A thin domed canopy covers a drone's hub and has to be held at nose and tail by one screw each. Design the block that ties it to the hub plate. Take heights from the plate's top and radii from the hub's axis. The canopy's inner face is at 191 mm radius at 22 mm height, leans inward 3° going up, and has a 3.4 mm hole there. The plate offers two 3.4 mm holes at 180.5 mm, 14 mm apart. A foam seal 8 mm high lies on the plate from 187 mm outward and must stay free. A hard landing loads each block with 15 N. It sits outdoors under the canopy, which comes off for service; 120 a year.

The load is small; the shape is the work. The block needs a face that follows a leaning, curved shell and a foot that keeps off the seal. Printed in PA12 it gets both without a tool, which suits 120 a year.

The foot runs from 175 to 186 mm radius, 1 mm short of the seal in the middle. Its outer face is flat and the seal's edge is round, so 0.6 mm is left at the corners. From 14 mm height the block steps out over the foam to the canopy, with 0.05 mm left between them, so the screw doesn't dent the shell. It is 24 mm wide and 29 mm high.

The canopy's screw is undone at every service, so it gets a metal M3 insert, set with heat in a 4 mm hole. The plate's screws stay put; they are 2.9 mm tapping screws that cut their own thread in two 2.3 mm holes, 10 mm deep.

The model, in OpenSCAD:

```openscad
// Canopy block, drawn at the tail: x runs aft from the hub's axis, and the plate's top is z = -19.

$fn = 96;
eps = 1;

LOWER_TOP = -19;
CANOPY_R = 193;
CANOPY_RIM = -13;
CANOPY_WALL = 1.15;
CANOPY_DRAFT = 3;
RIM_SCREW_Z = 3;
SEAL_IN = 187;
BLOCK_IN = 175;
BLOCK_W = 24;
BLOCK_TOP = 10;
BLOCK_SCREWS = [[180.5, 7], [180.5, -7]];

function canopy_r(z) = CANOPY_R - (z - CANOPY_RIM) * tan(CANOPY_DRAFT);

RIM_SCREW_R = canopy_r(RIM_SCREW_Z);

// A box between limits.
module block(x, y, z) {
    translate([x[0], y[0], z[0]])
        cube([x[1] - x[0], y[1] - y[0], z[1] - z[0]]);
}

// The canopy's drafted side as a solid, inset from the outside, from its rim up to a height.
module canopy_form(inset, top) {
    translate([0, 0, CANOPY_RIM])
        cylinder(r1 = CANOPY_R - inset, r2 = canopy_r(top) - inset, h = top - CANOPY_RIM, $fn = 720);
}

difference() {
    union() {
        intersection() {
            block([BLOCK_IN, CANOPY_R], [-BLOCK_W / 2, BLOCK_W / 2], [RIM_SCREW_Z - 8, BLOCK_TOP]);
            canopy_form(CANOPY_WALL + 0.05, BLOCK_TOP + eps);
        }
        block([BLOCK_IN, SEAL_IN - 1], [-BLOCK_W / 2, BLOCK_W / 2], [LOWER_TOP, BLOCK_TOP]);
    }

    translate([RIM_SCREW_R - CANOPY_WALL - 8, 0, RIM_SCREW_Z])
        rotate([0, 90, 0])
            cylinder(d = 4, h = 8 + eps);

    for (p = BLOCK_SCREWS)
        translate([p[0], p[1], LOWER_TOP - eps])
            cylinder(d = 2.3, h = 10 + eps);
}
```
